A steel bar of 9.525 mm diameter drives the blades of a 1000 V switch and must be insulated from them. This piece covers one end of it and passes through the outermost pole. Measured along the bar from that pole's centre, two copper blades with 14.2 mm holes lie 2 to 5 mm either side. A neighbouring sleeve ends 27 mm inward. The bar ends 8 mm outward, tapped M3, and a cap screw with a 5.5 mm head, 3 mm high, will hold the piece on. Creepage from blade to steel must be at least 14 mm. The blades may reach 105 °C and push with about 180 N in normal switching. The outer end is free for 30 mm. Expect 10,000 a year.

Hot copper and a steady push call for a stiff, flame-retardant plastic that holds its size, so this is injection moulded in PBT-GF30 V0. Between the blades the outside is 14 mm and the bore 9.75 mm, a wall of 2.1 mm. Draft thins it to 1.6 mm at the inner end, and to 1.2 mm there along the flat on the back.

Inward it runs 26.8 mm, leaving 0.2 mm of play to the sleeve and 22 mm of surface from the blade. Outward it runs 20 mm. A 3 mm floor closes the bore at the bar's end, and the M3 screw passes through it. The screw head is sunk in a 9 mm deep hole, so the path from blade to screw runs over the outer end and back down, well over 14 mm.

The mould parts between the blades, with 0.6° of draft both ways. The bore narrows toward the bar's end and centres it. A flat 0.4 mm deep along the back keeps the gate scar below the round surface, so it passes the blades' holes.

The model, in FreeCAD:

```python
"""End tube."""

import math

import FreeCAD as App
import Part
from FreeCAD import Vector

PITCH = 80
BOTH = (1, -1)
DRAFT = 0.6
BAR_D = 14
BAR_END = 100
SLEEVE = 11.5
END_HOLE = 6
CORE_END = 88
CORE_HOLE = 9.75
TUBE_PLAY = 0.2
END_FLOOR = 3
M3_HOLE = 3.4
GATE_FLAT = 0.4  # along the back of the tubes, so that the gate's scar passes the blades
LINK_T = 2.5
SLEEVE_X = LINK_T / 2 + 0.25
TUBE_REACH = PITCH / 2 - SLEEVE_X - SLEEVE - TUBE_PLAY  # from the middle of a pole to the next sleeve


def drafted(radius, start, end, taper=DRAFT):
    """A round length along z, with its radius given at the start and drawn in by the taper."""
    length = abs(end - start)
    end_radius = radius - length * math.tan(math.radians(taper))
    direction = Vector(0, 0, 1 if end > start else -1)
    return Part.makeCone(radius, end_radius, length, Vector(0, 0, start), direction)


def with_gate_flat(round_tube):
    piece = round_tube
    for s in BOTH:
        back = Part.makeBox(BAR_D, 2 * BAR_D, 2 * BAR_END, Vector(-BAR_D, -BAR_D, -BAR_END))
        back.rotate(Vector(0, 0, 0), Vector(0, 1, 0), s * DRAFT)
        back.translate(Vector(GATE_FLAT - BAR_D / 2, 0, 0))
        piece = piece.cut(back)
    return piece


top, floor = BAR_END - PITCH, CORE_END + END_FLOOR

cap = drafted(BAR_D / 2, 0, top)
rim = [e for e in cap.Edges if e.BoundBox.ZMin > top - 0.01]
cap = cap.makeFillet(0.8, rim)
cap = cap.fuse(drafted(BAR_D / 2, 0, -TUBE_REACH))

# The bore narrows all the way from the open end to its seat beyond the middle of the pole
bore_radius = CORE_HOLE / 2 + TUBE_REACH * math.tan(math.radians(DRAFT))
cap = cap.cut(drafted(bore_radius, -TUBE_REACH, CORE_END - PITCH))
cap = cap.cut(drafted(END_HOLE / 2, floor - PITCH, top, -DRAFT))
cap = cap.cut(Part.makeCylinder(M3_HOLE / 2, top))

result = with_gate_flat(cap)
Part.show(result)
```
